The body of a hand tool that staples tape round vines carries everything from one datum, the axis of its 4 mm main pin (x rearward, z up, mm): a 15 wide arm swinging on that pin, a 4 mm roller pin at x -76.5, z -12.7, a blade with its front face at x -143.2 on M2 screws at y ±2.6, z -13, and a spring that pulls forward with 107 N at x 5, z 6.8. M3 screws enter the near side at x -131.8 and -121.2, z -12.7, and the far side at x -126, z -3; from below come M3 screws at x -134.5 and -124.5 and 3 mm rivets at x -102 and -20. A clumsy squeeze presses the nose down with 300 N at x -139.5 against the roller pin, a lever's legs pass outside, 19 apart, and 60,000 a year must live with dew and daily oiling.

The arm needs guiding along its sides and the pins need two supports, so the frame is a channel. It is 18.3 mm wide outside and 15.3 inside, which leaves the arm 0.15 mm a side and the lever's legs 0.35.

The worst section is at the roller pin's holes: 300 N x 63 mm / 66 mm³ = 286 MPa. That calls for S355, 1.5 mm thick. A progressive die makes it. The pin holes are drilled afterwards, in line through both walls, and only then is it nickel plated, so that dew finds no bare steel in them.

The walls are low in front and rise to cheeks round the main pin. The floor turns up at the front into an 11 mm wide post for the blade. An ear on the far wall takes the high M3 screw, and a tab folded in from the far cheek holds the spring on the centre line. A shallow dimple in each wall keeps oil on the arm.

CAD program (CadQuery, mm):

```python
"""Frame."""

import cadquery as cq

T, R = 1.5, 1.2  # body sheet and its bend radius
FRAME_W, FRAME_Z, FRAME_FRONT, FRAME_REAR = 18.3, -18.5, -139, 14  # its walls guide the arm, with 0.15 a side
FLOOR, WALL_TOP, CHEEK_TOP = FRAME_Z + T, -7.6, 4
FRAME_SIDE = [(FRAME_FRONT, FRAME_Z), (FRAME_REAR, FRAME_Z), (FRAME_REAR, CHEEK_TOP, 1.5), (-31, CHEEK_TOP, 2),
              (-31, WALL_TOP, 2), (FRAME_FRONT, WALL_TOP, 1)]
DIMPLE, DIMPLE_SIZE, DIMPLE_H = (-26, -4.5), (3.6, 5.4), 0.3
POST_X, POST_W, POST_TOP = -143.2, 11, -10.3  # rear face of the blade post
BLADE_SCREWS = (-2.6, 2.6)
BLADE_SCREW_Z = -13
ANCHOR, ANCHOR_X = (5, 6.8), (1.5, 12.5)  # hole for the main spring's hook and its tab
REST_SCREW, EAR_R = (-126, -3), 4  # M3 in an ear of the far wall; the magazine rises until it meets it
ROLLER = (-76.5, -12.7)
SCREW_Z, SCREW_X = -12.7, (-131.8, -121.2)
DRIVER_SCREWS = (-134.5, -124.5)
RIVET_X, RIVET_D = (-102, -20), 3
PIVOT_D = 4


def outline(plane, points):
    """Sketches a polygon; a third number rounds that corner."""
    shape = cq.Sketch().polygon([p[:2] for p in points + points[:1]])
    for x, z, radius in (p for p in points if len(p) == 3):
        shape = shape.reset().vertices(cq.selectors.NearestToPointSelector((x, z, 0))).fillet(radius)
    return plane.placeSketch(shape.reset())


def side(y):
    """The sketch plane at y; it extrudes toward the near side."""
    return cq.Workplane("XZ", origin=(0, y, 0))


def emboss(body, way):
    """Raises an oval top with 45 degree flanks from the sheet's face, and hollows it from behind."""
    face = cq.Plane(origin=(DIMPLE[0], way * FRAME_W / 2, DIMPLE[1]), xDir=(1, 0, 0), normal=(0, way, 0))
    raised = (
        cq.Workplane(face)
        .slot2D(DIMPLE_SIZE[1] + 2 * DIMPLE_H, DIMPLE_SIZE[0] + 2 * DIMPLE_H, 90)
        .extrude(DIMPLE_H, taper=45)
    )
    return body.union(raised).cut(raised.translate((0, -way * T, 0)))


drilled = True

outside = FRAME_W / 2
inside = outside - T

frame = outline(
    cq.Workplane("YZ", origin=(FRAME_FRONT, 0, 0)),
    [(-outside, CHEEK_TOP), (-outside, FRAME_Z, R + T), (outside, FRAME_Z, R + T), (outside, CHEEK_TOP),
     (inside, CHEEK_TOP), (inside, FLOOR, R), (-inside, FLOOR, R), (-inside, CHEEK_TOP)],
).extrude(FRAME_REAR - FRAME_FRONT)
frame = frame.intersect(outline(side(0), FRAME_SIDE).extrude(FRAME_W, both=True))

# ear
ear = (
    side(outside)
    .moveTo(REST_SCREW[0] - EAR_R, WALL_TOP)
    .lineTo(REST_SCREW[0] - EAR_R, REST_SCREW[1])
    .threePointArc((REST_SCREW[0], REST_SCREW[1] + EAR_R), (REST_SCREW[0] + EAR_R, REST_SCREW[1]))
    .lineTo(REST_SCREW[0] + EAR_R, WALL_TOP)
    .close()
    .extrude(T)
)
frame = frame.union(ear)

# blade post
post = outline(
    side(0),
    [(FRAME_FRONT, FLOOR), (POST_X, FLOOR, R), (POST_X, POST_TOP),
     (POST_X - T, POST_TOP), (POST_X - T, FRAME_Z, R + T), (FRAME_FRONT, FRAME_Z)],
).extrude(POST_W / 2, both=True)
blade_holes = (
    cq.Workplane("YZ", origin=(POST_X - T, 0, 0))
    .pushPoints([(y, BLADE_SCREW_Z) for y in BLADE_SCREWS])
    .circle(1.1)
    .extrude(T)
)
frame = frame.union(post).cut(blade_holes)

# spring anchor
anchor = outline(
    cq.Workplane("YZ", origin=(ANCHOR_X[0], 0, 0)),
    [(inside, CHEEK_TOP), (inside, ANCHOR[1] - T / 2, R), (-3.5, ANCHOR[1] - T / 2),
     (-3.5, ANCHOR[1] + T / 2), (outside, ANCHOR[1] + T / 2, R + T), (outside, CHEEK_TOP)],
).extrude(ANCHOR_X[1] - ANCHOR_X[0])
anchor_hole = cq.Workplane("XY", origin=(ANCHOR[0], 0, ANCHOR[1] - T / 2)).circle(1).extrude(T)
frame = frame.union(anchor).cut(anchor_hole)

floor_holes = (
    cq.Workplane("XY", origin=(0, 0, FRAME_Z))
    .pushPoints([(x, 0) for x in RIVET_X + DRIVER_SCREWS])
    .circle(RIVET_D / 2 + 0.05)
    .extrude(T)
)
frame = frame.cut(floor_holes)

for way in (1, -1):  # pockets that keep oil on the arm
    frame = emboss(frame, way)

if drilled:
    frame = frame.cut(side(0).pushPoints([(0, 0), ROLLER]).circle(PIVOT_D / 2).extrude(20, both=True))
    for y, screws in ((-inside, [(x, SCREW_Z) for x in SCREW_X]), (outside, [REST_SCREW])):
        frame = frame.cut(side(y).pushPoints(screws).circle(1.5).extrude(T))

result = frame
```
